Design the former for a relay coil: 7,500 turns of 0.067 mm wire, packed at 162 turns per mm², running at up to 95 °C. It also insulates the coil from the iron. Datum: the core's axis and the top of the yoke's foot.

- Core: 4.5 mm diameter, inserted from above; the underside of its 8 mm head is 13.25 mm up. No rattle is allowed between foot and head.
- Yoke: foot 11 mm wide and 1.5 mm thick; upright leg 7.6 mm from the axis, with a 1.2 mm inside bend.
- Base: two guides beside the foot, reaching to 8.6 mm from the axis, their tops 1.35 mm below datum.
- Case walls: 9.4 mm either side.
- Four flat tags, 0.4 mm thick and 5.2 mm wide, press in from the sides just below datum, 0.9 mm deep, centred 6.3 mm toward the base and 0.6 mm away from it.

Flame rating V-0. We build 2,000,000 a year.

The wire needs 7,500 / 162 = 46.3 mm² of window. With flanges of 0.9 mm the winding room is 11.3 mm high, so the wire must be 4.1 mm deep. Starting from a tube of 3.15 mm radius it ends at 7.25 mm, just inside the yoke's leg.

That leaves a tube wall of about 0.8 mm round the core. Glass-filled PBT V-0 fills such walls and stays stiff at 95 °C. It is moulded along the bore, with side slides for the winding room and tag slots.

The body is 13.1 mm high, 0.15 mm short of the space. Three small studs on top are crushed by the core's head and take up the play. A chamfer leads the core in, and one bottom edge is cut away for the yoke's bend.

Two skids straddle the foot with 0.1 mm a side, and ears reach over the base's guides. The tag slots are 5.36 mm wide, for barbs to bite. A small groove in the lower flange leads the wire ends out.

The model, in build123d:

```python
"""Bobbin."""

from math import radians, tan
from build123d import *

DRAFT = 0.5
THIN = 0.9  # thickness of the bobbin's flanges and ears
TOOTH = 0.12
BITE = 0.04
FUNNEL = 0.3
YOKE_T = 1.5
YOKE_Z = 2
FOOT_W = 11
HINGE_Z = 17.8
COIL_Y = 18.4
TUBE_R = 3.15
CORE_D = 4.5
POLE_H = 1
PIP_H = 0.05
BOBBIN_Z, CRUSH = YOKE_Z + YOKE_T, 0.15  # end play of the bobbin, taken up by three studs that the pole crushes
CORE_L = HINGE_Z - PIP_H - POLE_H - BOBBIN_Z
BOBBIN_H = CORE_L - CRUSH
FLANGE, FLANGE_END, SKID_X, SKID_H, SKID_END, GUIDE_Y = 7.3, 9.8, 9.25, 2, 10.9, 27
WING_Y, NOTCH_Y = (1.5, 3.5), (5.6, 8.4)  # wing of the lower flange, and the notch behind it for the coil tag's foot
TAG_T = 0.4
TANG_W = 5.2
TANG_L = 0.9
COIL_TAG_Y = 24.7
LAMP_TAG_Y = 17.8
FOLD = 0.6
CURL_Y = -3.6


def profile(corners):
    """A face from its corners, (x, y) or (x, y, radius)."""
    with BuildSketch() as face:
        with BuildLine():
            Polyline([c[:2] for c in corners], close=True)
        make_face()
        for x, y, r in (c for c in corners if len(c) == 3):
            fillet(face.vertices().sort_by_distance((x, y, 0))[0], r)
    return face.sketch


def span(x0, x1, y0, y1, *radius):
    return profile([(x0, y0, *radius), (x1, y0, *radius), (x1, y1, *radius), (x0, y1, *radius)])


def flipped(corners):
    return [(-x, *rest) for x, *rest in reversed(corners)]


def both(half):
    return half + flipped(half)


def rod(d, z0, z1, at=((0, 0),)):
    with BuildPart() as rods:
        with BuildSketch(Plane.XY.offset(z0)):
            with Locations(*at):
                Circle(d / 2)
        extrude(amount=z1 - z0)
    return rods.part


top, crown, slot_x = BOBBIN_H, 10 * tan(radians(DRAFT)), FLANGE - TANG_L
shoulder = LAMP_TAG_Y + CURL_Y + 0.1 - COIL_Y
flange = profile(both([(slot_x, -FLANGE, 1), (slot_x, shoulder), (FLANGE, shoulder), (FLANGE, -0.7), (SKID_X, WING_Y[0], 1), (SKID_X, WING_Y[1]),
                       (slot_x, NOTCH_Y[0]), (slot_x, NOTCH_Y[1]), (FLANGE, NOTCH_Y[1]), (FLANGE, FLANGE_END, 0.4)]))
with BuildPart() as bobbin:
    with BuildSketch():  # flanges
        add(flange)
    with BuildSketch(Plane.XY.offset(top - THIN)):
        RectangleRounded(17.8, 2 * FLANGE, 0.9)
    extrude(amount=THIN)
    with BuildSketch(Plane.XZ):  # draft on the winding faces; the wings slope, to lead the wire in
        add(profile([(0, THIN), (FLANGE + FOLD, THIN - crown), (10, THIN / 2), (10, top - THIN + crown), (0, top - THIN)]))
        mirror(about=Plane.YZ)
    extrude(amount=FLANGE_END, both=True, mode=Mode.SUBTRACT)
    with BuildSketch(Plane.YZ):  # groove that leads the winding's start and finish out under the tape
        with Locations((TUBE_R, THIN)):
            add(profile(both([(0.15, -0.25), (0.4, 0)])))
    extrude(amount=SKID_X, both=True, mode=Mode.SUBTRACT)
    with BuildSketch(Plane.YZ):  # room for the yoke's bend
        add(profile([(-FLANGE, 0), (0.9 - FLANGE, 0), (-FLANGE, 0.45)]))
    extrude(amount=FOOT_W / 2 + 0.05, both=True, mode=Mode.SUBTRACT)
    for end, depth in (GUIDE_Y - 0.2 - COIL_Y, SKID_H), (SKID_END, TAG_T + THIN):  # skids astride the yoke, ears over the base's guides
        with BuildSketch():
            add(span(FOOT_W / 2 + 0.1, SKID_X, 0.5 - FLANGE, end, 0.6))
            mirror(about=Plane.YZ)
        extrude(amount=depth, dir=(0, 0, -1))
    with BuildSketch():  # ledges for the tags, and slots for their tangs
        add(span(slot_x, SKID_X + 1, -FLANGE, SKID_END))
        add(flange, mode=Mode.SUBTRACT)
        add(span(FLANGE, SKID_X + 1, -FLANGE, SKID_END))
        with Locations((SKID_X, COIL_TAG_Y - COIL_Y), (SKID_X, LAMP_TAG_Y - COIL_Y)):
            Rectangle(2 * (SKID_X - slot_x), TANG_W + 2 * (TOOTH - BITE))
        mirror(about=Plane.YZ)
    extrude(amount=TAG_T, dir=(0, 0, -1), mode=Mode.SUBTRACT)
    add(rod(2 * TUBE_R, 0, top))
    with BuildSketch():
        Circle(CORE_D / 2 + 0.15)
    extrude(amount=top, taper=DRAFT, mode=Mode.SUBTRACT)
    with BuildSketch(Plane.XY.offset(top)):  # lead-in for the core
        Circle(CORE_D / 2 + FUNNEL)
    extrude(amount=-FUNNEL, taper=45, mode=Mode.SUBTRACT)
    with BuildSketch(Plane.XY.offset(top)):  # crush studs
        with PolarLocations(3.2, 3, start_angle=30):
            Circle(0.35)
    extrude(amount=CRUSH + BITE)

result = bobbin.part
```
